Filtered air leaves a HEPA filter downward over open wafers. A screen at the outlet protects the pleats from a stray hand.

- It lies in a frame whose bay is 470 mm square, behind lips that leave 458 mm clear.
- The frame has like lips at its back, and ribs between that leave 464 mm, so the screen goes in edgewise, between ribs and lips, before the last bar closes the frame.
- The resin that seals the pleats is then poured along all four sides, 5 mm deep from the frame's webs, and reaches down to the screen.
- The pleats are about 4 mm behind it, and a touch of 5 N must not push it onto them.
- Air passes at up to about 0.5 m/s, averaged over the outlet. The screen should hardly slow it, and must spread it evenly.
- It is wiped with alcohol, and nothing may flake or rub off.
- It is built in for the life of the filter: 2,000 a year.

A perforated sheet is stiffer than a woven mesh and has no loose wires. I take 0.8 mm 5052-H32, perforate it with a cluster punch and paint it. I expect it to take about 10 N in the middle before it meets the pleats, which has to be tested.

The sheet is 469 mm square, so it slides into the bay with 0.5 mm a side and rests on the lips. It weighs only about 3 N, and a hand from below would lift it. The resin, which laps its edge by about 4.5 mm, holds it down. Holes of 5 mm stand in staggered rows, 7.5 apart along a row and with 6.5 between rows. One hole in 7.5 × 6.5 mm leaves 40% open, so at 0.5 m/s the air passes the holes at only about 1.3 m/s. The webs are 2.5 mm, three times the thickness, which is ample for punching. So many holes inside a plain margin still bow the sheet, so it is roller-levelled before it is painted.

The field of holes ends inside the clear opening, so the plain margin of about 8 mm covers the lips and no hole is half hidden.

CAD program (build123d, mm):

```python
"""Screen."""

from build123d import *

FILTER = 500
FRAME_W = 15
BAY = FILTER - 2 * FRAME_W  # inside the frame's webs
SCREEN, SCREEN_T = BAY - 1, 0.8
PERF_D, PERF_PITCH, PERF_ROW, PERF_COLS, PERF_ROWS = 5, 7.5, 6.5, 60, 70
UP = (Align.CENTER, Align.CENTER, Align.MIN)

with BuildPart() as screen:
    Box(SCREEN, SCREEN, SCREEN_T, align=UP)
    with Locations([(s * PERF_PITCH / 4, s * PERF_ROW / 2) for s in (-1, 1)]):  # staggered rows
        with GridLocations(PERF_PITCH, 2 * PERF_ROW, PERF_COLS, PERF_ROWS // 2):
            Hole(PERF_D / 2, 2 * SCREEN_T)

result = screen.part
```
